Design the link that makes the front wheels of a mower rise and fall with the rear ones. It joins two parallel 8 mm pins, 561 mm apart, on the left front and left rear wheel arms. Each pin stands 9 mm out of its arm's face; a 1.6 mm washer goes on first and a push nut last. Both pins swing together, so the link stays level.

The tyres run 19.5 mm outside the arms' faces. The deck lies between the pins: its flat top comes up to 12 mm above the line through them. At the lowest cut that top begins 72 mm behind the front pin, after a shoulder of 25 mm radius.

When the handle is lifted, the front wheels carry all 32 kg, and the link is pushed with 223 N. Expect wet clippings and mud. Yearly need: 100,000.

A straight link would run into the deck, which rises 12 mm above the pins, so this one is arched. It is S235 tube, 12.7 × 1.2 mm, and its middle runs 30 mm above the pins. The underside is then 23.6 mm up and clears the deck's flat top by over 11 mm. The ends climb at 17° to pass the shoulder.

The arch costs bending: 223 N × 30 mm on 114 mm³ gives 59 MPa, and the direct push adds 5. S235 yields at 235 MPa.

The middle is the tube's highest stretch, 30 mm above the pins, so water runs down to the pressed ends, and a drain hole in the middle would leave it there. Each taper therefore has a 3 mm hole in its lower edge, 20 mm from the pin, and only a drop stays below it. The push bends the tube only a fifth as much there.

The pins are too short for a round tube, so the ends are pressed flat, 2.4 mm thick. They are flattened to the inner side. With the washer, the tube then ends 14.5 mm from the arms and leaves 5 mm to the tyres. The 8.4 mm holes leave room for powder coat, so nothing needs masking.

The model, in FreeCAD:

```python
"""Cross brace."""

import FreeCAD as App
import Part
from FreeCAD import Vector
from math import cos, pi, radians, sin, tan

COATED_HOLE = 8.4


def polar(r, angle, about=(0, 0)):
    return about[0] + r * cos(radians(angle)), about[1] + r * sin(radians(angle))


FRONT_X = 276
REAR_X = -285
BRACE, BRACE_WALL, BRACE_FLAT, BRACE_RISE, BRACE_SLOPE, BRACE_BEND = 12.7, 1.2, 24, 30, 17, 40


def at(point, y):
    return Vector(point[0], y, point[1])


BRACE_SPAN = FRONT_X - REAR_X
BRACE_END, BRACE_RUN = polar(-11, BRACE_SLOPE), BRACE_RISE / tan(radians(BRACE_SLOPE))
BRACE_SHIFT = BRACE_WALL - BRACE / 2
BRACE_TAPER = 1.2 * BRACE
PRESSED_WIDTH = pi * (BRACE - BRACE_WALL) / 2 + BRACE_WALL

# The end's plane looks up the slope, with its y along the global y.
END_PLANE = App.Placement(at(BRACE_END, 0), App.Rotation(Vector(0, 1, 0), 90 - BRACE_SLOPE))


def slot(length, diameter, y, z):
    """A slot along the x of the end's plane, at height z above it."""
    r = diameter / 2
    x = length / 2 - r
    p1, p2, p3, p4, right, left = [
        END_PLANE.multVec(Vector(px, py, z))
        for px, py in (
            (-x, y + r), (x, y + r), (x, y - r), (-x, y - r), (x + r, y), (-x - r, y)
        )
    ]
    return Part.Wire([
        Part.LineSegment(p1, p2).toShape(),
        Part.Arc(p2, right, p3).toShape(),
        Part.LineSegment(p3, p4).toShape(),
        Part.Arc(p4, left, p1).toShape(),
    ])


def taper(inset):
    """The loft from the pressed end to the round tube."""
    sections = []
    for f in (0, 0.25, 0.5, 0.75, 0.99):
        sections.append(slot(
            PRESSED_WIDTH + (BRACE - PRESSED_WIDTH) * f - 2 * inset,
            2 * BRACE_WALL + (BRACE - 2 * BRACE_WALL) * f - 2 * inset,
            BRACE_SHIFT * (1 - f),
            BRACE_FLAT + BRACE_TAPER * (f if f < 0.9 else 1),
        ))
    return Part.makeLoft(sections, True, True)


# The round tube, between the tapers
start = polar(BRACE_FLAT + BRACE_TAPER, BRACE_SLOPE, BRACE_END)
bend = BRACE_BEND * tan(radians(BRACE_SLOPE / 2))
bend_start = polar(-bend, BRACE_SLOPE, (BRACE_RUN, BRACE_RISE))
bend_middle = polar(BRACE_BEND, 90 + BRACE_SLOPE / 2, (BRACE_RUN + bend, BRACE_RISE - BRACE_BEND))
bend_end = (BRACE_RUN + bend, BRACE_RISE)
left = [at(p, 0) for p in (start, bend_start, bend_middle, bend_end)]
right = [Vector(BRACE_SPAN - p.x, 0, p.z) for p in left]
path = Part.Wire([
    Part.LineSegment(left[0], left[1]).toShape(),
    Part.Arc(left[1], left[2], left[3]).toShape(),
    Part.LineSegment(left[3], right[3]).toShape(),
    Part.Arc(right[3], right[2], right[1]).toShape(),
    Part.LineSegment(right[1], right[0]).toShape(),
])


def sweep(radius):
    circle = Part.makeCircle(radius, at(start, 0), at(polar(1, BRACE_SLOPE), 0))
    return path.makePipeShell([Part.Wire(circle)], True, False, 1)


tube = sweep(BRACE / 2).cut(sweep(BRACE / 2 - BRACE_WALL))

# A tube's ends are pressed shut over the length flat.
end = (
    Part.Face(slot(PRESSED_WIDTH, 2 * BRACE_WALL, BRACE_SHIFT, 0))
    .extrude(at(polar(BRACE_FLAT, BRACE_SLOPE), 0))
    .fuse(taper(0))
    .cut(taper(BRACE_WALL - 0.02))
)

bolt_holes = [
    Part.makeCylinder(COATED_HOLE / 2, 20, Vector(x, -10, 0), Vector(0, 1, 0))
    for x in (0, BRACE_SPAN)
]

# a drain hole in the lower edge of each taper, where the water runs to
drain_run = 11 + 20  # from the tube's end, which lies 11 mm past the pin
drain_y = BRACE_SHIFT * (1 - (drain_run - BRACE_FLAT) / BRACE_TAPER)
drain = Part.makeCylinder(
    1.5,
    BRACE,
    at(polar(drain_run, BRACE_SLOPE, BRACE_END), drain_y),
    at(polar(1, BRACE_SLOPE - 90), 0),
)
end = end.cut(drain)

result = (
    tube.fuse(end)
    .fuse(end.mirror(Vector(BRACE_SPAN / 2, 0, 0), Vector(1, 0, 0)))
    .cut(bolt_holes)
    .removeSplitter()
)
Part.show(result)
```
